- Turns a rod's pull into the lift of a heavy rail.
- Datum: the shaft's axis. x and z are given with the rail down.
- Shaft: 40 mm, with a 12 x 8 mm key, 25 mm long, standing 3 mm proud at the bottom when the rail is down.
- Rail pin: 20 mm, in a bush 24 mm outside and 25 mm long, at x = -112.8, z = -41.0 mm. The rail's fork is 27 mm wide inside.
- Rod: its ball has a 20 mm bore and is 25 mm wide, at x = 123.0, z = -76.8 mm. The ball's centre is 31 mm to one side of the fork's middle.
- The rail's underside is 47 mm above the axis when down.
- Motion: 40° once per pallet.
- Load: up to 4.2 kN on the rod and 360 N m at the shaft in normal lifting, which may reverse at the rest stops. The joint on the shaft must not work loose.
- 36 a year.

A reversing torque would hammer a key that has play. The hub is therefore slit, and an M10 screw across the slit clamps it on the shaft. The key alone could still carry 360 N m: 18 kN over 25 x 3 mm is about 240 MPa.

The crank is laser cut from 25 mm S355. That thickness carries the whole bush and leaves 1 mm on each side in the fork. The bore, keyway and pin holes are machined afterwards.

Both arms taper from a 38 mm hub radius to 22 mm ends. On the longer arm, 4.2 kN at 107 mm from the hub's edge gives 449 N m, or 24 MPa over a section about 67 mm deep. The ball's 31 mm offset adds at most 130 N m sideways, under 30 MPa. The rod's hole is threaded M20, so a screw holds the ball without a nut behind the crank.

The clamping boss rises 42 mm, which leaves 5 mm under the rail.

The part in FreeCAD (millimetres):

```python
"""Bell crank, with the rail down. The brief's z is y here; z runs along the shaft."""

import FreeCAD as App
import Part
from FreeCAD import Vector
from math import asin, atan2, cos, dist, pi, radians, sin

X = Vector(1, 0, 0)
Z = Vector(0, 0, 1)
NX = Vector(-1, 0, 0)
CLEAR = {5: 5.5, 6: 6.6, 8: 9, 10: 11, 12: 13.5, 14: 15.5, 16: 17.5}
LEAD_IN = 0.5
KEYS = {40: (12, 8, 5), 35: (10, 8, 5), 30: (8, 7, 4), 28: (8, 7, 4)}  # DIN 6885 by shaft: width, height, depth in the shaft
SHAFT_D = 40
CRANK_T = 25
LIFT_ARM = 120
LIFT_ARM_AT = 200
DROP_ARM = 145
DROP_ARM_AT = -32
ARM_PIN = (LIFT_ARM * cos(radians(LIFT_ARM_AT)), LIFT_ARM * sin(radians(LIFT_ARM_AT)))
DROP_PIN = (DROP_ARM * cos(radians(DROP_ARM_AT)), DROP_ARM * sin(radians(DROP_ARM_AT)))
PINCH, PINCH_Y, PINCH_SLIT = (36, 42), 30, 3  # a screw across a slit clamps each crank on its shaft: half width and height of the boss


def link_face(a, ra, b, rb):
    """The web between two round bosses, with the round end at b."""
    way, lean = atan2(b[1] - a[1], b[0] - a[0]), pi / 2 - asin((ra - rb) / dist(a, b))

    def spot(c, r, angle):
        return Vector(c[0] + r * cos(angle), c[1] + r * sin(angle), 0)

    start, end = spot(b, rb, way - lean), spot(b, rb, way + lean)
    tip = Part.Arc(start, spot(b, rb, way), end).toShape()
    sides = Part.makePolygon([end, spot(a, ra, way + lean), Vector(a[0], a[1], 0), spot(a, ra, way - lean), start])
    return Part.Face(Part.Wire([tip] + sides.Edges))


def block(x0, x1, y0, y1, z0, z1):
    return Part.makeBox(x1 - x0, y1 - y0, z1 - z0, Vector(x0, y0, z0))


def lead_in(d, point, z):
    """A chamfer at the upper mouth of a hole along z."""
    return Part.makeCone(d / 2 - LEAD_IN, d / 2 + LEAD_IN, 2 * LEAD_IN, Vector(point[0], point[1], z - 2 * LEAD_IN))


def crank(*ends):
    """Arms to (point, hole) from a keyed and slit boss; the slit points up, the keyway down."""
    (half, top), (w, h, deep) = PINCH, KEYS[SHAFT_D]
    boss = block(-half, half, -10, top, 0, CRANK_T)
    corners = [e for e in boss.Edges
               if abs(e.CenterOfMass.y - top) < 1e-6 and abs(e.CenterOfMass.z - CRANK_T / 2) < 1e-6
               and abs(abs(e.CenterOfMass.x) - half) < 1e-6]
    boss = boss.makeFillet(3, corners)
    arms = [link_face((0, 0), 38, point, 22).extrude(Vector(0, 0, CRANK_T)) for point, _ in ends]
    p = boss.multiFuse(arms).removeSplitter()

    cuts = [
        Part.makeCylinder(SHAFT_D / 2, CRANK_T),
        lead_in(SHAFT_D, (0, 0), CRANK_T),
        block(-w / 2, w / 2, deep - h - 0.3 - SHAFT_D / 2, 0, 0, CRANK_T),
    ]
    for point, d in ends:
        cuts.append(Part.makeCylinder(d / 2, CRANK_T, Vector(point[0], point[1], 0), Z))
    cuts.append(lead_in(24, ARM_PIN, CRANK_T))
    cuts.append(Part.makeCylinder(CLEAR[10] / 2, half, Vector(0, PINCH_Y, CRANK_T / 2), X))
    cuts.append(Part.makeCylinder(10 / 2, half, Vector(0, PINCH_Y, CRANK_T / 2), NX))
    cuts.append(block(-PINCH_SLIT / 2, PINCH_SLIT / 2, 0, top, 0, CRANK_T))
    for tool in cuts:
        p = p.cut(tool)
    return p.removeSplitter()


def make_bell_crank():
    return crank((ARM_PIN, 24), (DROP_PIN, 20))


result = make_bell_crank()
Part.show(result)
```
